Beside a vibratory bowl, one upright carries both the escapement that releases the screws and the sensor that watches the bowl's level, and lets a fitter set their height and direction. It stands on a 10 mm aluminium deck, held by one countersunk M8 x 25 screw from below, and is gripped by two slit clamps, each 32 high with a 20 mm bore, whose middles are 85 and 145.6 above the deck; a rubber ring of 19 x 3 on the lower clamp marks its height. The worst load is a person leaning on the far end of the escapement, 150 N down at 180 from the post's axis, held by the upper clamp. The hall is dry and heated, and 200 posts are needed a year.

Both clamps must slide and turn when slack, so a plain round rod does the whole job. I turn it to 19.96, which leaves 0.04 in the 20 mm bores: it moves freely, and the slits need close very little.

The leaning person puts 150 x 180 = 27,000 N mm on it. Just above the foot's chamfer, where the M8 thread hollows it, the section modulus is about 760 mm³, so the stress is 36 MPa. Aluminium 6061-T6 carries that easily.

The foot joint is worked harder than the rod. Its face, 18 across inside the chamfer around a 9 mm hole, stays closed only if the screw pulls with about 27,000 / 2.8 = 9.6 kN, so the M8 must be properly tightened. It has 15 of thread in the post, nearly twice its diameter.

The post is 177 long. The upper clamp ends at 161.6, which leaves 15 for raising it.

The model, in OpenSCAD:

```openscad
// Stand post.

$fn = 96;

PITCH = 1.25;  // M8
ROD_D = 20;
ROD_PLAY = 0.04;
DECK_T = 10;
POST_H = 177;

function tap_drill(d, pitch) = round((d - pitch + 0.01) * 10) / 10;

// A blind thread for a screw of that length, with the tap drill running on under it.
// The screw bears at z = 0 and points up.
module tap(d, screw_length, pitch) {
    cylinder(d = d, h = screw_length + 1.5 * pitch);
    cylinder(d = tap_drill(d, pitch), h = screw_length + 3.5 * pitch);
}

module rod(d, h, edge = 1) {
    rotate_extrude()
        polygon([
            [0, 0],
            [d / 2 - edge, 0],
            [d / 2, edge],
            [d / 2, h - edge],
            [d / 2 - edge, h],
            [0, h]
        ]);
}

difference() {
    rod(ROD_D - ROD_PLAY, POST_H);

    // The screw comes up through the deck.
    translate([0, 0, -DECK_T])
        tap(8, 25, PITCH);
}
```
